- Tyre for a small skid-steer robot car, meant to grip loose, dry ground and still run on hard floors.
- Datum: wheel axis and the tyre's middle plane, z = 0.
- Rim: two bead seats, 58 mm across, each from |z| = 19.5 to 23.5, with 63 mm flanges outside them. The beads are glued.
- Foam insert: fills the inside, with a ball-shaped crown of 55.7 mm radius.
- Rolling diameter: 130 mm, within 1 mm, to match the wheels on the car's other side.
- Room: 60 mm wide, half of it on each side of the middle plane.
- Load: 11.5 N, with up to 10 N sideways as the car turns on the spot; 138 N in a hard landing.
- Quantity: 4,000 a year.

Loose ground calls for edges that dig in, and constant scrubbing for rubber that resists tearing. Natural rubber is pressed and cured round a core, which forms the hollow inside and both beads.

The casing is 2.2 mm thick on a 58 mm crown radius, so it rests on the foam with 0.1 mm to spare. Eighteen slanting bars a side, 3 mm high, are staggered by half a pitch, so the two sides don't strike the ground together. They run out flush into a band on the sidewall, which supports their ends.

Each bar has two tapered studs, 4.1 mm high with their low collars. The inner ones reach 64.8 mm radius, for 129.6 mm across. The outer ones sit about 3 mm lower and bite only in soft ground. On a hard floor the tyre therefore stands on its inner studs, which wear first.

The beads are moulded to 57.4 mm, so they grip the 58 mm seats while the glue sets.

The part in CadQuery (millimetres):

```python
"""Chevron tyre."""

from math import cos, radians, sin
import cadquery as cq

TYRE_D = 130
RIM_R, RIM_HALF = 31.5, 25.5
FLANGE_T, SEAT_R, BEAD_W = 2, 29, 4
PITCHES = 18
TYRE_WALL, BEAD_STRETCH = 2.2, 0.3  # the beads are moulded small and grip their seats
BEAD_OUT, BEAD_IN = RIM_HALF - FLANGE_T, RIM_HALF - FLANGE_T - BEAD_W
BEAD_EDGE, BEAD_HEEL = (RIM_R + 0.1, 25.3), (33.6, 23.8)
BEAD = [BEAD_EDGE, (BEAD_EDGE[0], BEAD_OUT), (SEAT_R - BEAD_STRETCH, BEAD_OUT),
        (SEAT_R - BEAD_STRETCH, BEAD_IN), (RIM_R + 0.5, BEAD_IN), BEAD_HEEL]
CROWN_ANGLE, SIDEWALL = 20, (44, 29)
CHEVRON_CROWN_R, CHEVRON_TOP_R = 58, 61
SIDE_BAND_Z = 29.3  # the bars run out flush into a band round the sidewall
CHEVRON_SHOULDER = [(CHEVRON_TOP_R, 21.2), (47.5, SIDE_BAND_Z), (45, SIDE_BAND_Z)]
CHEVRON_BAR = [(-19.6, 0), (-8.4, 0), (4.2, 25), (2.6, 32), (-2.2, 32), (-4.2, 25)]
STUDS = [(10.4, 6.2), (2.7, 19.3)]  # degrees round the wheel and across it
STUD_D, STUD_TIP_D, STUD_H, STUD_CHAMFER, COLLAR_D, COLLAR_H = 4.6, 2.4, 4.1, 0.5, 6.4, 0.5
SIDE_RING = [(42.3, 28.3), (42.8, 29.7), (43.2, 29.7), (43.4, SIDE_BAND_Z), (46, SIDE_BAND_Z), (47.6, 27.2)]
SEAM_W, SEAM_H = 0.5, 0.2  # the fine seam round the middle of the tread


def polar(radius, angle):
    return (radius * cos(radians(angle)), radius * sin(radians(angle)))


def turned(section):
    """Revolves a (radius, z) section about the upright through the origin."""
    return cq.Workplane("XZ").polyline(section).close().revolve(360, (0, 0, 0), (0, 1, 0))


def casing(crown_r):
    """The bare tyre, from bead to bead."""
    section = cq.Workplane("XZ")
    for side in (1, -1):
        for inset, end in ((0, BEAD_EDGE), (TYRE_WALL, BEAD_HEEL)):
            r = crown_r - inset
            # one arc spans the whole crown; on the second side it only gives the tangent
            section = (
                section.moveTo(*polar(r, -side * CROWN_ANGLE))
                .threePointArc((r, 0), polar(r, side * CROWN_ANGLE), forConstruction=side < 0)
                .tangentArcPoint((SIDEWALL[0], side * (SIDEWALL[1] - inset)), relative=False)
                .tangentArcPoint((end[0], side * end[1]), relative=False)
            )
        section = section.polyline([(r, side * z) for r, z in BEAD])
    return section.wire().revolve(360, (0, 0, 0), (0, 1, 0))


def lug(outline, top_r, shoulder, crown_r):
    """A tread block on +x: its outline, from the top of the tread down into the casing's wall, bevelled at the shoulder."""
    root_r = crown_r - TYRE_WALL / 2
    block = (
        cq.Workplane("XZ")
        .moveTo(*polar(root_r, -2))
        .threePointArc(polar(root_r, CROWN_ANGLE / 2), polar(root_r, CROWN_ANGLE))
        .tangentArcPoint((SIDEWALL[0], SIDEWALL[1] - TYRE_WALL / 2), relative=False)
        .lineTo(*polar(top_r, 2 * CROWN_ANGLE - 2))
        .threePointArc(polar(top_r, CROWN_ANGLE - 2), polar(top_r, -2))
        .close()
        .revolve(360, (0, 0, 0), (0, 1, 0))
    )
    plan = cq.Workplane("YZ").polyline(outline).close().extrude(TYRE_D)
    bevel = (
        cq.Workplane("XZ")
        .polyline([(TYRE_D, -1), *shoulder, (shoulder[-1][0], -1)])
        .close()
        .extrude(TYRE_D, both=True)
    )
    return block.intersect(plan).intersect(bevel)


stud = (
    turned([(0, -1), (COLLAR_D / 2, -1), (COLLAR_D / 2, COLLAR_H), (STUD_D / 2, COLLAR_H), (STUD_TIP_D / 2, STUD_H), (0, STUD_H)])
    .faces(">Z")
    .edges()
    .chamfer(STUD_CHAMFER)
)

bar = lug(CHEVRON_BAR, CHEVRON_TOP_R, CHEVRON_SHOULDER, CHEVRON_CROWN_R)
for angle, across in STUDS:
    bar = bar.union(
        stud.translate((0, 0, CHEVRON_TOP_R))
        .rotate((0, 0, 0), (0, 1, 0), 90 - across)
        .rotate((0, 0, 0), (0, 0, 1), -angle)
    )
outer_bar = bar.mirror("XZ")
inner_bar = outer_bar.mirror("XY").rotate((0, 0, 0), (0, 0, 1), 180 / PITCHES)

tyre = casing(CHEVRON_CROWN_R)
for side in (-1, 1):
    tyre = tyre.union(turned([(r, side * z) for r, z in SIDE_RING]))
bars = [
    half.rotate((0, 0, 0), (0, 0, 1), i * 360 / PITCHES).val()
    for i in range(PITCHES)
    for half in (outer_bar, inner_bar)
]
tyre = tyre.union(cq.Workplane("XY").newObject(bars))
seam = (
    cq.Workplane("XY")
    .circle(CHEVRON_TOP_R + SEAM_H)
    .circle(CHEVRON_CROWN_R - TYRE_WALL / 4)
    .extrude(SEAM_W / 2, both=True)
)

result = tyre.union(seam)
```
